A plastic gear case on a test boat needs a front cover that also holds the motor. Five a year. Positions are (x, z) from the crank's axis, seen along it.

- Case: flat front face, M3 threads at (±28, 26) and (±22, −22). Two 3 mm dowels at (±31, 0) stand 2.5 mm proud and fix the gear centres.
- Layshaft at (0, 21): a bronze bush, 8 mm outside and 4 mm long, is pressed in from the case side and must not push through. It needs a way for oil.
- Motor at (0, 43.5): 45 mm across, 0.36 kg, pilot 20 × 4.5 mm, M4 threads 18 mm to each side. Four curved vents in its face, 5 mm wide on a 16 mm radius, must stay open. The centres of their round ends lie at 28° and 71° to the line through the M4 threads, above and below it on each side.
- The motor gives off 6.6 W and stands in still air.
- Braces pull on the two upper case screws with about 10 N each.
- Splash and rain.

The cover has to carry heat away from the motor's face and hold two gear centres, so I mill it from aluminium 6061-T6. Behind plastic the motor's can would have to shed nearly all of the 6.6 W by itself, and would run hotter. A 15 µm anodised layer protects it from water, with the fits masked.

It is 5 mm thick. That takes the motor's 4.5 mm pilot whole, and gives the 4 mm bush a seat with a 1 mm shoulder behind it. A 5 mm hole through the shoulder lets oil in.

The outline is an arc of 37 mm about the crank and one of 30 mm about the motor, joined by tangents. The upper arc leaves a rim of 7.5 mm round the motor.

Four curved slots repeat the motor's vents. At least 3 mm of metal remains between them and the pilot and screw holes. The dowel holes are 3.03 mm wide and blind, 3.5 mm deep, so the plate slips on and the dowels can't work out forwards.

CAD program (CadQuery, mm):

```python
"""Motor plate. Closes the gear case, and carries off the motor's heat.

The origin is on the crank's axis, in the face that seats on the case. y is up, the brief's z; z runs through the plate toward the motor.
"""

from math import asin, cos, degrees, radians, sin
import cadquery as cq

SIDES = (1, -1)  # to each side of the middle
CLEAR = {3: 3.4, 4: 4.5, 5: 5.5}
LEAD_IN = 0.4
SLIP = 0.03
BUSH_D = 8
BUSH_L = 4
PINION = (1, 10, 0.4)
LAY_WHEEL, LAY_PINION, OUT_WHEEL = (1, 35, -0.4), (0.5, 12, 0.3), (0.5, 72, -0.3)
LAY_UP = OUT_WHEEL[0] * (OUT_WHEEL[1] + LAY_PINION[1]) / 2
MOTOR_UP = LAY_UP + PINION[0] * (PINION[1] + LAY_WHEEL[1]) / 2
CASE_R = 37
CASE_TOP_R = 30
MOTOR_PLATE_T = 5
CASE_SCREWS = ((28, 26), (22, -22))
DOWEL_X = 31
DOWEL_D = 3
DOWEL_BLIND = 3.5
OIL_WAY_D = 5
MOTOR_BOSS_D = 20
MOTOR_SCREW_X = 18
VENT_R, VENT_W, VENT_FROM, VENT_ARC = 16, 5, 28, 43


def mirrored(points):
    return [(side * x, y) for x, y in points for side in SIDES]


def polar(r, angle):
    return r * cos(radians(angle)), r * sin(radians(angle))


def rims(part, z, radius):
    """The circular edges of that radius at height z."""
    return part.edges("%CIRCLE").filter(lambda e: abs(e.radius() - radius) < 0.001 and abs(e.Center().z - z) < 0.001)


def case_outline():
    """About the crank's axis: two arcs and their tangents."""
    lean = degrees(asin((CASE_R - CASE_TOP_R) / MOTOR_UP))
    (x0, y0), (x1, y1) = polar(CASE_R, lean), polar(CASE_TOP_R, lean)
    return (
        cq.Workplane("XY")
        .moveTo(-x0, y0)
        .threePointArc((0, -CASE_R), (x0, y0))
        .lineTo(x1, MOTOR_UP + y1)
        .threePointArc((0, MOTOR_UP + CASE_TOP_R), (-x1, MOTOR_UP + y1))
        .close()
    )


CASE_BOLTS, DOWELS = mirrored(CASE_SCREWS), mirrored([(DOWEL_X, 0)])


def vents(centre_y=0):
    slots = cq.Workplane("XY", origin=(0, centre_y, 0))
    inner, outer = VENT_R - VENT_W / 2, VENT_R + VENT_W / 2
    for start in (VENT_FROM, 180 - VENT_FROM - VENT_ARC, 180 + VENT_FROM, -VENT_FROM - VENT_ARC):
        middle, end = start + VENT_ARC / 2, start + VENT_ARC
        (xs, ys), (xe, ye) = polar(VENT_R, start), polar(VENT_R, end)
        (us, vs), (ue, ve) = polar(VENT_W / 2, start - 90), polar(VENT_W / 2, end + 90)
        slots = (
            slots.moveTo(*polar(inner, start))
            .threePointArc(polar(inner, middle), polar(inner, end))
            .threePointArc((xe + ue, ye + ve), polar(outer, end))
            .threePointArc(polar(outer, middle), polar(outer, start))
            .threePointArc((xs + us, ys + vs), polar(inner, start))
            .close()
        )
    return slots


MOTOR_SCREWS = mirrored([(MOTOR_SCREW_X, MOTOR_UP)])
MOTOR_PILOT_D, DOWEL_SLIP_D = MOTOR_BOSS_D + 0.1, DOWEL_D + SLIP

plate = case_outline().extrude(MOTOR_PLATE_T).cut(vents(MOTOR_UP).extrude(MOTOR_PLATE_T))
for places, d in (([(0, MOTOR_UP)], MOTOR_PILOT_D), ([(0, LAY_UP)], OIL_WAY_D), (MOTOR_SCREWS, CLEAR[4]), (CASE_BOLTS, CLEAR[3])):
    plate = plate.pushPoints(places).circle(d / 2).cutThruAll()
plate = plate.pushPoints([(0, LAY_UP)]).circle(BUSH_D / 2).cutBlind(BUSH_L)  # the layshaft's bush stops on a shoulder
plate = plate.pushPoints(DOWELS).circle(DOWEL_SLIP_D / 2).cutBlind(DOWEL_BLIND)
for z, d in ((MOTOR_PLATE_T, MOTOR_PILOT_D), (0, BUSH_D), (0, DOWEL_SLIP_D)):
    plate = rims(plate, z, d / 2).chamfer(LEAD_IN)

result = plate
```
